Top casting of a milling head: it encloses the belt and carries the motor. Datum: spindle axis at the lower joint, z up, y back.

Below is a plate, 270 wide, y = -144 to 192, with M8 clearance holes at x = ±117, y = -126 and 160, and 6 mm dowels at (122, -106) and (-122, 140). The motor (26 kg, flange 250, spigot 180 x 4, four M12 on 215) stands at y = 255, z = 186, and slides 10 each way to tension the belt. Its 125 mm pulley is already fitted. The belt runs at z = 130 to 158.

A bearing cap, 71.95 across, enters above the spindle, held by three M6 on 88. Brake shafts of 18 at (-75, 55) and 14 at (-75, -50) need upper support. The brake's 2 mm spring leg enters the roof at (-79.4, 42.8), and its 6 mm stop pin at (-92.6, 71). Covers, 250 x 92, close both sides at x = ±138, centred on y = 92, z = 96, each with four M5 on 234 x 76. A panel fits the front, y = -145, with four M5 at x = ±98, z = 26 and 74. An M5 screw at y = 280, z = 127 holds a cable clip on the left side.

The head tips 90 degrees. 300 a year.

Motor, bearing cap and both brake shafts must stay in line, so one roof holds them all. A356 keeps the tipping head light, and sand casting suits 300 a year. A single core forms the inside, open below. Walls are 7, the roof 16.

The motor's spigot slides in a slot 180.5 wide and 4.5 deep, which leaves 11.5 of roof. Square-necked studs run in slots 13 wide, so they can't turn when their nuts are tightened. Until the nuts are on, a hand through the side openings holds the studs up. The neck of an M12 cup head bolt to DIN 603 may be 12.7 wide, 0.2 too much for slots of 12.5. The smallest neck, 11.3, is 16 across its corners, so it can't turn in slots of 13 either. The 140 mm hole between them passes the fitted 125 mm pulley. Tipped level, the motor loads the roof with about 26 x 9.81 x 0.12 = 31 N m, which is little.

Behind the plate the casting closes itself with a floor that rises toward the motor. Openings of 218 x 72 in both sides reach belt and brake. Ribs run down from the roof to the pads of covers and panel, so these thick spots are fed with metal. One dowel has a hole and the other a slot.

The model, in FreeCAD:

```python
"""Belt housing. The origin lies on the spindle axis, 264 under the lower joint."""

import math
import FreeCAD as App
import Part
from FreeCAD import Vector

X, Y, Z = Vector(1, 0, 0), Vector(0, 1, 0), Vector(0, 0, 1)
RUN = 0.05  # play in the dowel's slot and at the brake's stop
DOWEL_HOLE = 5.98
DRAFT = 1.5


def ring_of(count, r, z=0, start=0):
    angles = [math.radians(start + 360 * k / count) for k in range(count)]
    return [Vector(r * math.cos(a), r * math.sin(a), z) for a in angles]


def square_to(axis, w, u, v):
    return Vector(w, u, v) if axis == "X" else Vector(u, v, w)


def outline(axis, points, w):
    """A closed wire square to X or Z, at w, through corners (u, v) or (u, v, radius)."""
    places = [square_to(axis, w, p[0], p[1]) for p in points]
    bends = []  # start, middle and end of the arc at each corner
    for i, (p, at) in enumerate(zip(points, places)):
        radius = p[2] if len(p) > 2 else 0
        if not radius:
            bends.append((at, None, at))
            continue
        back = (places[i - 1] - at).normalize()
        ahead = (places[(i + 1) % len(places)] - at).normalize()
        half = back.getAngle(ahead) / 2
        inward = (back + ahead).normalize()
        reach = radius / math.tan(half)
        bends.append((at + back * reach, at + inward * (radius / math.sin(half) - radius), at + ahead * reach))
    edges = []
    for i, (start, middle, end) in enumerate(bends):
        edges.append(Part.LineSegment(bends[i - 1][2], start).toShape())
        if middle:
            edges.append(Part.Arc(start, middle, end).toShape())
    return Part.Wire(edges)


def corners(u0, u1, v0, v1, r=0):
    return [(u0, v0, r), (u1, v0, r), (u1, v1, r), (u0, v1, r)]


def both_sides(half):
    """A whole outline from its half at u > 0."""
    return half + [(-p[0], *p[1:]) for p in reversed(half)]


def prism(axis, points, start, end):
    return Part.Face(outline(axis, points, start)).extrude((X if axis == "X" else Z) * (end - start))


def lofted(rows):
    """A ruled loft through rows of (z, outline)."""
    return Part.makeLoft([outline("Z", points, z) for z, points in rows], True, True)


def drafted(x0, x1, y0, y1, start, end, parting):
    """A block along Z that has this outline at the parting, and draft away from it."""
    rows = []
    for z in (start, parting, end):
        inset = abs(z - parting) * math.tan(math.radians(DRAFT))
        rows.append((z, corners(x0 + inset, x1 - inset, y0 + inset, y1 - inset)))
    return lofted(rows)


def block(x0, x1, y0, y1, z0, z1):
    return Part.makeBox(abs(x1 - x0), abs(y1 - y0), abs(z1 - z0), Vector(min(x0, x1), min(y0, y1), min(z0, z1)))


def rod(d, start, end, at=(0, 0)):
    """A cylinder along Z."""
    return Part.makeCylinder(d / 2, end - start, Vector(at[0], at[1], start))


PITCH = {3: 0.5, 4: 0.7, 5: 0.8, 6: 1, 8: 1.25, 10: 1.5, 12: 1.75, 16: 2, 20: 2.5}


def tap(screws):
    """Tapped holes, with the core hole beyond the thread.

    Like screws are (d, length, places). Each place is the middle of the face under a head, and the way the head points.
    """
    holes = []
    for d, length, places in screws:
        pitch = PITCH[d]
        for at, way in places:
            for hole_d, depth in ((d - pitch, length + 4 * pitch), (d, length + 1.5 * pitch)):
                holes.append(Part.makeCylinder(hole_d / 2, depth + 1, at - way * depth, way))
    return holes


KNOB_ROD_D = 12
CLIP_T = 1.5
CLIP_REACH = 13

HOUSING_DOWEL = (6, 20)
GEAR_CASE_Z = (167, 250)
PLATE_T = 14
MOTOR_Y = 255
PLATE_TOP = GEAR_CASE_Z[1] + PLATE_T
PLATE_DOWELS = [Vector(x, y, PLATE_TOP) for x, y in ((122, -106), (-122, 140))]
DOWEL_SLOT = (HOUSING_DOWEL[0] + RUN, 8)  # the upper piece takes the first dowel of a pair in a hole, and the second in a slot that points at it
PLATE_DOWEL_ROOM = HOUSING_DOWEL[1] / 2 + 1


def dowel_slot(pair):
    """The corners of the slot round the second dowel of a pair."""
    (first, second), (width, length) = pair, DOWEL_SLOT
    place = App.Placement(second, App.Rotation(X, first - second))
    points = []
    for u, v, r in corners(-length / 2, length / 2, -width / 2, width / 2, 2.5):
        p = place.multVec(Vector(u, v, 0))
        points.append((p.x, p.y, r))
    return points


HOUSING_TOP, HOUSING_PARTING, HOUSING_FRONT, HOUSING_WALL, HOUSING_ROOF, VENT_X = 450, 370, -145, 7, 16, 138
PLATE_BACK = 192
HOUSING_ROWS = [(PLATE_TOP - 33, 133.5, -141.5), (HOUSING_PARTING, 137, HOUSING_FRONT), (HOUSING_TOP + 2.5, 129, -141)]
VENT_W = 250
VENT_H = 92
VENT_Y, VENT_Z = 92, 360
PAD_RIBS = [(117, VENT_X, -39, -17, 400), (124, VENT_X, -37, -19, 320), (117, VENT_X, 201, 223, 398), (86, 110, HOUSING_FRONT, -129, 362)]
SIDE_LEAN = math.atan2(HOUSING_ROWS[1][1] - HOUSING_ROWS[2][1], HOUSING_ROWS[2][0] - HOUSING_PARTING)
SIDE_UP = Vector(math.sin(SIDE_LEAN), 0, math.cos(SIDE_LEAN))
SIDE_OUT = Vector(-math.cos(SIDE_LEAN), 0, math.sin(SIDE_LEAN))
CABLE_CLIP = Vector(-HOUSING_ROWS[1][1], 280, HOUSING_PARTING) + SIDE_UP * 8
CLIP_SCREWS = (5, 8, [(CABLE_CLIP + SIDE_UP * CLIP_REACH + SIDE_OUT * CLIP_T, SIDE_OUT)])
HOUSING_SCREWS = (8, 25, [(Vector(s * 117, y, GEAR_CASE_Z[1] + 8.5), Z * -1) for s in (-1, 1) for y in (-126, 160)])
MOTOR_SLIDE = 10
SPIGOT_SLOT = (180.5, 4.5)
STUD_SLOT = 13  # the square neck of an M12 stud may be 12.7 wide
MOTOR = Vector(0, MOTOR_Y, 0)
MOTOR_STUDS = [MOTOR + p for p in ring_of(4, 215 / 2, start=45)]
MOTOR_SLOTS = [(corners(p.x - w / 2, p.x + w / 2, p.y - w / 2 - MOTOR_SLIDE - more, p.y + w / 2 + MOTOR_SLIDE + more, r), HOUSING_TOP - depth)
               for places, w, depth, r, more in (([MOTOR], *SPIGOT_SLOT, 90, 0), (MOTOR_STUDS, STUD_SLOT, HOUSING_ROOF + 1, 4, 3))
               for p in places]
TOP_CAP_SCREWS = (6, 20, [(p, Z) for p in ring_of(3, 44, HOUSING_TOP + 8, 90)])
VENT_SCREWS = (5, 10, [(Vector(s * (VENT_X + 1.5), VENT_Y + u * (VENT_W / 2 - 8), VENT_Z + v * (VENT_H / 2 - 8)), X * s)
                       for s in (1, -1) for u in (-1, 1) for v in (-1, 1)])


def housing_section(half, front, wall=0):
    return both_sides([(half - wall, front + wall, 12 - wall), (half - wall, MOTOR_Y + half - wall, 90 - wall)])


def housing_side(wall, low, top):
    """Seen from the side, the underside rises toward the motor."""
    heel = PLATE_BACK - 2 * wall
    return [(-200, low), (heel - 2, low), (heel, PLATE_TOP), (300 - wall, 340 + wall, 30), (420, 352 + wall), (420, top), (-200, top)]


def belt_housing_core():
    core = lofted([(z, housing_section(half, front, HOUSING_WALL)) for z, half, front in HOUSING_ROWS])
    core = core.common(prism("X", housing_side(HOUSING_WALL, PLATE_TOP - 30, HOUSING_TOP - HOUSING_ROOF), -150, 150))
    bosses = [rod(28, at.z + 2.5, at.z + 45, at) for at, _ in HOUSING_SCREWS[2]]
    bosses += [rod(20, p.z - 3, p.z + 22, p) for p in PLATE_DOWELS]
    core = core.cut(bosses)
    ribs = [prism("Z", corners(s * x0, s * x1, y0, y1, 4), low, HOUSING_TOP)
            for x0, x1, y0, y1, low in PAD_RIBS for s in (-1, 1)]
    core = core.cut(ribs)
    opening = corners(VENT_Y + 16 - VENT_W / 2, VENT_Y + VENT_W / 2 - 16, VENT_Z + 10 - VENT_H / 2, VENT_Z + VENT_H / 2 - 10, 10)
    vents = [prism("X", opening, s * VENT_X - 20, s * VENT_X + 20) for s in (1, -1)]
    return core.fuse(vents).removeSplitter()


def belt_housing_casting():
    casting = lofted([(z, housing_section(half, front)) for z, half, front in HOUSING_ROWS])
    top = HOUSING_ROWS[-1][0]
    casting = casting.makeFillet(9, [e for e in casting.Edges if e.CenterOfMass.z > top - 0.1])
    casting = casting.common(prism("X", housing_side(0, PLATE_TOP - 3, 500), -150, 150))
    pads = [lofted([(level, corners(-half, half, front, -138))
                    for level, half, front in ((366, 76, -144), (HOUSING_PARTING, 79, -148), (440, 77, -146))])]  # raised name panel
    for s in (-1, 1):  # pads of the vent covers and of the panel
        x0, x1 = sorted((s * 120, s * (VENT_X + 3.5)))
        pads.append(drafted(x0, x1, VENT_Y - VENT_W / 2 - 1.5, VENT_Y + VENT_W / 2 + 1.5,
                            VENT_Z - VENT_H / 2, VENT_Z + VENT_H / 2, HOUSING_PARTING))
        pads.append(drafted(s * 98 - 17, s * 98 + 17, HOUSING_FRONT - 4.5, -137, PLATE_TOP - 3, HOUSING_PARTING + 2, HOUSING_PARTING))
    return casting.fuse(pads).removeSplitter().cut(belt_housing_core())


BRAKE_AT = (-75, 55)
BRAKE_ANCHOR = (-75, -50)
BRAKE_D = 18
BRAKE_SWING = 20
BRAKE_COIL_R = 13
BRAKE_WIRE = 2
ANCHOR_D = 14
BRAKE = App.Placement(Vector(*BRAKE_AT, 0), App.Rotation(Z, -BRAKE_SWING))
BRAKE_STOP = BRAKE.multVec(Vector(-22, KNOB_ROD_D / 2 + 3 + RUN, HOUSING_TOP - 14))
PANEL_WALL = 5
PANEL_SCREWS = (5, 12, [(Vector(x, HOUSING_FRONT - PANEL_WALL, z), Y * -1) for x in (-98, 98) for z in (290, 338)])

housing = belt_housing_casting()
housing = housing.common(block(-VENT_X, VENT_X, -200, 420, PLATE_TOP, HOUSING_TOP))
housing = housing.cut([block(s * 80, s * VENT_X, -160, HOUSING_FRONT, PLATE_TOP, HOUSING_TOP) for s in (-1, 1)])
housing = housing.cut([rod(72, 400, HOUSING_TOP), rod(140, 400, HOUSING_TOP, (0, MOTOR_Y))])
housing = housing.cut([prism("Z", points, floor, HOUSING_TOP) for points, floor in MOTOR_SLOTS])
housing = housing.cut([
    rod(BRAKE_D, 400, HOUSING_TOP, BRAKE_AT),
    rod(ANCHOR_D, 400, HOUSING_TOP, BRAKE_ANCHOR),
    rod(HOUSING_DOWEL[0], PLATE_TOP, PLATE_TOP + PLATE_DOWEL_ROOM, PLATE_DOWELS[0]),
    prism("Z", dowel_slot(PLATE_DOWELS), PLATE_TOP, PLATE_TOP + PLATE_DOWEL_ROOM),
    rod(BRAKE_WIRE + 0.2, 400, HOUSING_TOP, BRAKE.multVec(Vector(0, -BRAKE_COIL_R, 0))),
    rod(DOWEL_HOLE, BRAKE_STOP.z - 10, BRAKE_STOP.z + 15, BRAKE_STOP),
])
housing = housing.cut(tap([HOUSING_SCREWS, TOP_CAP_SCREWS, VENT_SCREWS, PANEL_SCREWS, CLIP_SCREWS]))

result = housing.removeSplitter()
Part.show(result)
```
